A time-of-flight mass spectrometer holds flat electrodes apart in two stacks, a lens and an ion pusher. One common piece must set every gap and insulate it.

- Each stack has three gaps of 12 mm. The ion beam runs midway through the pusher's last gap.
- The electrodes are 1 mm thick, with 4.3 mm holes. An M4 PEEK screw runs through each column of pieces and clamps it.
- Lens: two columns, each 12.5 mm from the beam's axis. The electrodes end at a radius of 17 mm.
- Pusher: four columns at the corners of a 52 mm square. Nothing may touch the 54 mm mesh disc at its centre.
- Up to 4 kV stands across one gap.
- Electrodes must lie parallel, so pieces in one gap must match.
- It works in high vacuum and must not give off gas.
- Each instrument takes 18, which is 2,700 a year.

The length is the function here: 12 mm, ground on both ends. The pieces are ground in one batch, because any difference between two columns tilts an electrode by that much between them.

Alumina insulates, gives off almost no gas and doesn't creep under the screw. The field along it is 4 kV / 12 mm = 0.33 kV/mm. A plain sleeve can be pressed and fired, with stock left for the wheel, and one length serves both stacks.

The 4.2 mm bore leaves 0.1 mm round the screw, which centres the sleeve. At 8 mm outside it stays 0.5 mm within the lens electrodes' rim and still bears on a ring 1.85 mm wide round their holes.

Ceramic is weak in tension, but here it is only squeezed. A PEEK M4 screw breaks at about 8.8 mm² × 95 MPa = 830 N. Over the sleeve's 36 mm² that is 23 MPa, far below what alumina bears in compression.

The part in CadQuery (millimetres):

```python
"""Spacer."""

import cadquery as cq

SPACER = 12


def make_sleeve(outer, inner, length):
    return cq.Workplane("XY").circle(outer / 2).circle(inner / 2).extrude(length)


length = SPACER

result = make_sleeve(8, 4.2, length)
```
